Design the piece that blends a drone's left wing into its fuselage and holds the wing's plug and lock. x runs outward from the centre line, y aft, z up from the wing's chord plane.

- The wing starts at x = 132: NACA 4412, from y = -99.5 to 183.
- The formed fuselage skin is 110 mm in half width at y = 0, 103 at -200 and 90 at 200, and 95 mm high and deep. Its axis passes 43 mm below the datum and rises 5.3° aft.
- Carbon sleeves end at x = 132: 22 mm at (y -10, z 8) and 12 mm at (96, 7).
- Electrical socket, 33 x 12 mm, at (28, 8), mouth at x = 132.
- Lock block, 10 x 14 x 15 mm, centred at x = 120; it takes a 6 mm pin at (62, 7), 6 mm above its foot, and a set screw keyed from above.
- The lock holds 60 N outward; the sleeves carry bending.
- Outdoors, full sun. 120 a year.

Smooth outside, full of pockets inside, and only 120 a year: that points to printing in tough resin, then paint. In full sun dark paint reaches 85 °C, and common tough resins soften at 50 to 65 °C, so it must be a tough grade for 120 °C, cured in the oven.

The outside matches the wing at x = 132 and flares by up to about 5 mm where it meets the fuselage. The wall is about 1.2 mm at the wing and 1.5 mm at the fuselage, with a 2 mm end wall facing the wing.

Bending stays in the sleeves, so the fairing needs only short collars to bond to them. These have walls of about 1.4 mm and bores 0.15 mm over the sleeves. The lock's 60 N goes through its pocket and the end wall into the same collars.

The pockets for socket and lock block are open toward the wing, so both slide in from outside and are bonded. A 5 mm hole from above lets the key reach the set screw. Left open, this hole would let rain into the hollow, and from there along the socket's leads into the fuselage. So weatherproof tape covers it each time the wing is locked, and a 3.5 mm drain in the floor lets out what still gets in. The wing sits 2° nose up and the flare deepens toward the fuselage, so the hollow is lowest at its rear inner corner; the drain is close to that corner, just clear of the sealed edge.

A formed skin varies, so the inner edge stands 0.45 mm off it for sealant.

The part in FreeCAD (millimetres):

```python
"""Left root fairing."""

import math

import FreeCAD as App
import Part
from FreeCAD import Vector

SLIP = 0.15  # a bonded hole over what goes in it
STAND_OFF = 0.45  # sealant gap between a fairing and a formed skin
THIN_RIB, THICK_RIB = 2, 6  # thicknesses of the wing's ribs; the fairing's end wall is as thick as a thin one
AXIS_Z, AXIS_TILT = 192, 3.3  # the axis rises toward the tail; the shells part along it
HULL = [  # y, half width, depth under the axis, height over it
    (-456, 0, 0, 0), (-420, 44, 35, 39), (-340, 79, 55, 79), (-200, 103, 73, 95), (0, 110, 95, 95),
    (200, 90, 81, 83), (400, 62, 55, 69), (600, 38, 32, 51), (838, 27, 27, 27)]
HULL_FULLNESS, HULL_DRAFT = 2.9, 1.5
POD = (-425, 200)  # here pod and cone are formed apart and lap on a ring
WING_Z = 235
INCIDENCE = 2
ROOT, TIP = (120, -100, 184), (1140, -62, 126)  # x, leading edge, trailing edge
WING_FOIL = (0.04, 0.12)
SKIN = 1
ROOT_X, JOINT_X = 132, 660  # the panels part here to go in their case
FAIRING = [(ROOT_X, 0), (116, 0.7), (98, 2.6), (79, 5.4), (60, 8.6)]  # x, flare
MAIN_SPAR = (-10, 8)
REAR_SPAR = (96, 7)
MAIN_D = 20
REAR_D = 10
SLEEVE_WALL = 1
WING_PLUG_AT = (28, 8)
WING_PLUG = (33, 12)
LOCK_AT = (62, 7)
LOCK_D = 6
LOCK_GROOVE = (19, 4, 4.6)
LOCK_BLOCK, LOCK_FOOT, LOCK_SCREW = (10, 14, 15), 6, 4
RIBS = {  # inboard face, thickness
    "joint": (JOINT_X + 1, THICK_RIB)}
BODY = App.Placement(Vector(0, 0, AXIS_Z), App.Rotation(Vector(1, 0, 0), AXIS_TILT))
WING = App.Placement(Vector(0, 0, WING_Z), App.Rotation(Vector(1, 0, 0), -INCIDENCE))


def peg(d, start, end):
    start, end = Vector(*start), Vector(*end)
    return Part.makeCylinder(d / 2, (end - start).Length, start, end - start)


def slab(xs, ys, zs):
    return Part.makeBox(*(abs(b - a) for a, b in (xs, ys, zs)), Vector(min(xs), min(ys), min(zs)))


def around(middle, width):
    return middle - width / 2, middle + width / 2


def spline(points, parameters):
    curve = Part.BSplineCurve()
    curve.interpolate(Points=points, Parameters=parameters)
    return curve


def fair(points):
    return spline(points, [float(i) for i in range(len(points))]).toShape()


def loft(wires):
    return Part.makeLoft(wires, True, False, False, 8)


def naca(u, foil):
    """Camber and half thickness of a four-digit section, at the fraction u of its chord."""
    camber, thickness = foil
    mean = camber / 0.16 * (0.8 * u - u * u) if u < 0.4 else camber / 0.36 * (0.2 + 0.8 * u - u * u)
    return mean, 5 * thickness * (0.2969 * math.sqrt(u) - 0.126 * u - 0.3516 * u**2 + 0.2843 * u**3 - 0.1036 * u**4)


def foil_points(front, rear, side, off, upto=1):
    """(y, z) along the upper (1) or lower (-1) face, off from the inside of the skin."""
    chord = rear - front - 2 * SKIN

    def at(k):
        mean, half = naca(k * k, WING_FOIL)
        return Vector(front + SKIN + chord * k * k, chord * (mean + side * math.copysign(half, k)), 0)

    points = []
    for k in (math.sqrt(upto) * i / 16 for i in range(17)):
        way = (at(k + 1e-4) - at(k - 1e-4)).normalize()
        point = at(k) + Vector(-way.y, way.x, 0) * (side * off)
        points.append((point.x, point.y))
    return points


def foil_wire(x, front, rear, off, upto=1):
    """A whole section at x: round at the trailing edge, or cut square at upto."""
    upper, lower = (foil_points(front, rear, side, off, upto) for side in (1, -1))
    points = [Vector(x, y, z) for y, z in upper[::-1] + lower[1:]]
    if upto == 1:
        tail = Part.Arc(points[-1], Vector(x, rear - SKIN + off, 0), points[0])
    else:
        tail = Part.LineSegment(points[-1], points[0])
    return Part.Wire([fair(points), tail.toShape()])


def wing_row(x):
    share = (x - ROOT[0]) / (TIP[0] - ROOT[0])
    return tuple(a + (b - a) * share for a, b in zip(ROOT, TIP))


HULL_CURVE = spline([Vector(*row[1:]) for row in HULL], [math.sqrt(row[0] - HULL[0][0]) for row in HULL])


def hull_point(y, turn, side):
    """A point of the outside: turn runs from 0 on the left flank to pi on the right, over the top (1) or the belly (-1)."""
    half, under, over = HULL_CURVE.value(math.sqrt(y - HULL[0][0]))
    high = over if side > 0 else under
    power = 2 + (HULL_FULLNESS - 2) * math.sin(math.pi / 2 * max(half - HULL[-1][1], 0) / (HULL[4][1] - HULL[-1][1]))
    c, s = math.cos(turn), math.sin(turn)
    size = (abs(c) ** power + abs(s) ** power) ** (1 / power)
    return Vector((half - math.tan(math.radians(HULL_DRAFT)) * high * s / size) * c / size, y, side * high * s / size)


def hull_points(y, side, off):
    """Half a section, off from the outside square to the skin."""
    points = []
    for k in range(17):
        turn = math.pi * k / 16
        way = (hull_point(y, turn + 1e-4, side) - hull_point(y, turn - 1e-4, side)).normalize()
        out = Vector(way.z, 0, -way.x) * side
        slope = (hull_point(y + 0.1, turn, side) - hull_point(y - 0.1, turn, side)).dot(out) / 0.2
        point = hull_point(y, turn, side) + out * (off * math.hypot(1, slope))
        points.append(Vector(point.x, y, point.z if 0 < k < 16 else 0))
    return points


def stations(span):
    """Where the sections lie: closer toward the nose."""
    first, last = (math.sqrt(y - HULL[0][0]) for y in span)
    count = max(round((last - first) / 1.2), 3)
    return [HULL[0][0] + (first + (last - first) * k / count) ** 2 for k in range(count + 1)]


def hull(span, off):
    return loft([Part.Wire([fair(hull_points(y, 1, off)), fair(hull_points(y, -1, off)[::-1])]) for y in stations(span)])


SLEEVES = [(MAIN_SPAR, MAIN_D + 2 * SLEEVE_WALL), (REAR_SPAR, REAR_D + 2 * SLEEVE_WALL)]
LOCK_IN = sum(RIBS["joint"]) - JOINT_X  # how deep a lock pin sits in its panel
LOCK_OUT = LOCK_GROOVE[0] - LOCK_IN  # from the joint to its groove


def lock_pocket(at, face, up):
    """For a lock block behind the joint at x = face, the pin's end and the key; up is the side that its screw comes from."""
    (y, z), x, (length, width, height) = at, face - LOCK_OUT, LOCK_BLOCK
    return [slab((x - length / 2, face + 1), around(y, width + SLIP), around(z + up * (height / 2 - LOCK_FOOT), height + SLIP)),
            peg(LOCK_D + 1, (x - length, y, z), (x, y, z)), peg(LOCK_SCREW + 1, (x, y, z), (x, y, z + up * 24))]


def make_left_root_fairing():
    """Blends the wing into the fuselage, and holds the wing's socket and lock."""
    outside = loft([foil_wire(*wing_row(x), SKIN + flare) for x, flare in FAIRING])
    room = loft([foil_wire(*wing_row(x - THIN_RIB), flare - 0.2, upto=0.9) for x, flare in FAIRING])
    back = ROOT_X - 20
    p = outside.cut(room)
    p = p.multiFuse([
        *[peg(d + 3, (back + 6, *at), (ROOT_X - 1, *at)) for at, d in SLEEVES],
        slab((back + 6, ROOT_X - 1), around(WING_PLUG_AT[0], WING_PLUG[0] + 4), around(WING_PLUG_AT[1], WING_PLUG[1] + 4)),
        slab((back, ROOT_X - 1), around(LOCK_AT[0], LOCK_BLOCK[1] + 4), around(LOCK_AT[1] + 1.5, LOCK_BLOCK[2] + 4)),
    ]).removeSplitter()
    p = p.cut(hull(POD, STAND_OFF).transformed((WING.inverse() * BODY).toMatrix()))
    for tool in [peg(d + SLIP, (back, *at), (ROOT_X + 1, *at)) for at, d in SLEEVES] + lock_pocket(LOCK_AT, ROOT_X, 1):
        p = p.cut(tool)
    p = p.cut(slab((back, ROOT_X + 1), around(WING_PLUG_AT[0], WING_PLUG[0] + SLIP), around(WING_PLUG_AT[1], WING_PLUG[1] + SLIP)))
    p = p.cut(peg(3.5, (99, 151, -8), (99, 151, 0)))  # drain, by the hollow's lowest corner
    return p.removeSplitter()


result = make_left_root_fairing()
Part.show(result)
```
